- Keeps a crawler's valve controller dry under 3 m of oily water.
- Datum: middle of the underside, which stands on a steel deck; x forward, y left.
- Board: 108 x 52 x 1.6, on four M3 pillars 6 high at x ±49, y ±21. It sheds about 1 W.
- Six leads, 4.5 mm, through M12 x 1.5 glands: four from the right, two from the rear. They drop onto sockets from above.
- A flat lid closes the top and comes off for fuses.
- A hood's fittings limit the left side to y 42.
- Screwed down from above with a straight driver, after the leads' glands are in.
- 40 a year.

Forty a year is too few for a die-cast box of my own size, so I mill it from a 6061 block. It has no seams to leak, and it carries the board's 1 W into the deck.

The room is 114 x 58, 3 mm round the board, and 36 deep, so leads can bend down to their sockets. Walls are 11 thick because of what lies on their rim: M4 lid threads outside, then a 2.6 mm groove for a 2 mm O-ring inside them. Water that creeps down a screw is still outside the seal. The groove is 1.5 deep and squeezes the cord by a quarter.

The floor is 10 thick, so the pillars' threads end blind with about 2 mm left. The gland threads sit at height 35, between the lid's screws.

Two ears, 6 thick, take the deck screws at y -18, where a driver passes the rear glands.

CAD program (CadQuery, mm):

```python
"""Control box."""

import cadquery as cq

PITCH = {3: 0.5, 4: 0.7, 5: 0.8, 6: 1, 8: 1.25, 10: 1.5, 12: 1.75}
CORE = {3: 2.5, 4: 3.3, 5: 4.2, 6: 5, 8: 6.8}
CLEAR = {3: 3.2, 4: 4.5, 5: 5.5, 6: 6.6, 8: 9, 10: 11, 12: 13}
GLAND_D = 12
BOX = (136, 80, 46)
BOX_WALL = 11
BOX_FLOOR = 10
BOX_EAR = (12, 6)
BOX_R = (4, 8)
GLAND_Z = 35
SIDE_GLANDS = (-36, -12, 12, 36)
REAR_GLANDS = (20, 1)
CORD_OFF = 2.7
CORD_GROOVE = (2.6, 1.5)
EAR_HOLES = [(k * (BOX[0] + BOX_EAR[0]) / 2, -18) for k in (-1, 1)]  # clear of the glands, for a straight driver
LID_HOLES = [(i * (BOX[0] / 2 - BOX_R[0]), j * (BOX[1] / 2 - BOX_R[0])) for i in (-1, 0, 1) for j in (-1, 1)]
BOARD_HOLES = [(i * 49, j * 21) for i in (-1, 1) for j in (-1, 1)]
LID_THREAD = 9
PILLAR_THREAD = 6.5


def tapped(part, points, z, d, depth):
    """Blind metric threads down from height z, with their drilled run-out."""
    return (
        part.copyWorkplane(cq.Workplane("XY", origin=(0, 0, z)))
        .pushPoints(points)
        .hole(d, depth)
        .pushPoints(points)
        .hole(CORE[d], depth + 2.5 * PITCH[d])
    )


def rounded_block(length, width, height, radius):
    return (
        cq.Workplane("XY")
        .box(length, width, height, centered=(True, True, False))
        .edges("|Z")
        .fillet(radius)
    )


def box_outline(height, grow=0):
    return rounded_block(BOX[0] + 2 * grow, BOX[1], height, BOX_R[0])


def box_room(height, grow=0):
    return rounded_block(BOX[0] - 2 * (BOX_WALL - grow), BOX[1] - 2 * (BOX_WALL - grow), height, BOX_R[1] + grow)


def cord_groove():
    outer = box_room(CORD_GROOVE[1], CORD_OFF + CORD_GROOVE[0] / 2)
    return outer.cut(box_room(CORD_GROOVE[1], CORD_OFF - CORD_GROOVE[0] / 2))


side_glands = (
    cq.Workplane("XZ", origin=(0, -BOX[1] / 2, GLAND_Z))
    .pushPoints([(x, 0) for x in SIDE_GLANDS])
    .circle(GLAND_D / 2)
    .extrude(-(BOX_WALL + 2))
)
rear_glands = (
    cq.Workplane("YZ", origin=(-BOX[0] / 2, 0, GLAND_Z))
    .pushPoints([(y, 0) for y in REAR_GLANDS])
    .circle(GLAND_D / 2)
    .extrude(BOX_WALL + 2)
)

box = (
    box_outline(BOX[2])
    .union(box_outline(BOX_EAR[1], BOX_EAR[0]))
    .cut(box_room(BOX[2]).translate((0, 0, BOX_FLOOR)))
    .cut(cord_groove().translate((0, 0, BOX[2] - CORD_GROOVE[1])))
)
box = (
    box.copyWorkplane(cq.Workplane("XY", origin=(0, 0, BOX_EAR[1])))
    .pushPoints(EAR_HOLES)
    .hole(CLEAR[4])
)
box = tapped(box, LID_HOLES, BOX[2], 4, LID_THREAD)
box = tapped(box, BOARD_HOLES, BOX_FLOOR, 3, PILLAR_THREAD)
box = box.cut(side_glands).cut(rear_glands)

result = box
```
